- Carries the pivot bearings of a folding tiller in the tiller's lower tube.
- The tube is square, 50 mm outside with 3 mm walls. The pivot crosses it at mid-height, and its side holes can be cut to suit.
- The tube swings between two fork plates whose inner faces are 60 mm apart. Allow 0.5 mm of play at each side.
- Two flanged plain bushes press in, one from each end: 24 mm outside, 20 mm long, with a flange 36 mm across and 2 mm thick. They run on a 20 mm pin and must line up.
- Worst load: 300 N pulled at 800 mm while the tube lies on a stop 22 mm from the pivot, which puts 11 kN on the pivot.
- Motion: 60° by hand, many times a day.
- 150 a year; outdoor use.

On the bare tube, 11 kN would bear on two 3 mm walls. A boss through both walls gives the bushes a full seat and passes the load on through a weld at each side.

Its length follows from the fork: 60 less two flanges of 2 mm and two plays of 0.5 mm is 55 mm. It therefore stands 2.5 mm proud of the tube on each side, where the weld runs. The bushes' flanges reach 2.15 mm past the boss, over that weld, so any bead that stands above the boss's ends is faced off level with them when the seat is bored. Legs of 2 mm are enough. The outer chamfer leaves them only 1.5 mm of the boss's full diameter, which counts as a throat of 1.06 mm: the two welds then carry 11,000 / (2 x 1.06 x 3.14 x 31.7) = 52 MPa on average.

The outside is 31.7 mm, for a 32 mm hole in the tube. With the 24 mm seat that leaves a wall of 3.85 mm. On the tube's walls the load is 11,000 / (2 x 3 x 31.7) = 58 MPa, low enough for S235, which also welds easily.

It is turned from hollow bar, with 1 mm chamfers inside and out. The seat is bored after welding, in one pass from end to end, because the weld would draw a finished bore and put the bushes out of line.

The model, in CadQuery:

```python
"""Tiller boss."""

import cadquery as cq

BLOCK = 60
END_PLAY = 0.5
TILLER_SEAT = 24
TILLER_BOSS_D = 32
WELD_GAP = 0.3


def boss(d, seat, length):
    """A boss that is welded into a hole of diameter d; its seat is bored after welding."""
    return (
        cq.Workplane("XY")
        .circle((d - WELD_GAP) / 2)
        .circle(seat / 2)
        .extrude(length)
        .faces("<Z or >Z")
        .edges()
        .chamfer(1)
    )


result = boss(TILLER_BOSS_D, TILLER_SEAT, BLOCK - 2 * (2 + END_PLAY))
```
